Each front-to-back rail of a rack ends in a plate that lies flat inside the upright's side and takes two M8 screws from outside. Take the first screw as the datum, level with the rail's mid-height: the upright's 9 mm holes are at 0 and 64 mm along its length, 31 mm behind its front face, and its side is flat inside up to 46 mm behind that face. The rail is a 48 mm high channel of 2 mm sheet, joined permanently to the plate by its web, with a 14 mm opening around the first screw. A second rail slides inside it, its web starting 6 mm from the upright's side, and the two webs need 1 mm between them. The joint carries 120 N m in the plane of the plate. It is used indoors, and 12,000 are made a year.

Stacking up the webs fixes the thickness: 6 mm, less 1 mm of clearance and the rail's 2 mm web, leaves 3 mm. The width is 30 mm, centred on the screws, which reaches the end of the upright's flat.

The two screws share 120 N m as a couple of 120 / 0.064 = 1.9 kN. From the rail's edge to the far screw is 40 mm, so the plate bends there with 75 N m. Over 3 × 30² / 6 = 450 mm³ that is 167 MPa. S235 would leave little margin, so I use S355MC, which is still soft enough for clinch nuts.

The plate is 97 mm long, with 10.5 mm holes for M8 clinch nuts, so nobody has to hold a nut inside the upright. More than 9 mm of steel remains around each hole. It is stamped with 4 mm corner radii, tumbled, MIG welded to the rail's web and coated with it.

CAD program (FreeCAD, mm):

```python
"""Outer plate."""

import FreeCAD as App
import Part
from FreeCAD import Vector

T = 2
R = 2  # inside radius of the bends in the rack's 2 mm sheet parts
BEND = R + T  # their outside radius; this flat plate takes it for its corners
CLINCH_M8 = 10.5
OUTER_PLATE_T = 3
PLATE_W, PLATE_XS = 30, (-17, 80)  # its ends, from the rail's middle
PLATE_HOLES = (0, 64)
thickness = OUTER_PLATE_T

plate = Part.makeBox(
    PLATE_XS[1] - PLATE_XS[0],
    PLATE_W,
    thickness,
    Vector(PLATE_XS[0], -PLATE_W / 2, 0),
)
corners = [e for e in plate.Edges if e.BoundBox.ZLength > thickness / 2]
plate = plate.makeFillet(BEND, corners)
holes = [
    Part.makeCylinder(CLINCH_M8 / 2, thickness, Vector(x, 0, 0))
    for x in PLATE_HOLES
]

result = plate.cut(holes)
Part.show(result)
```
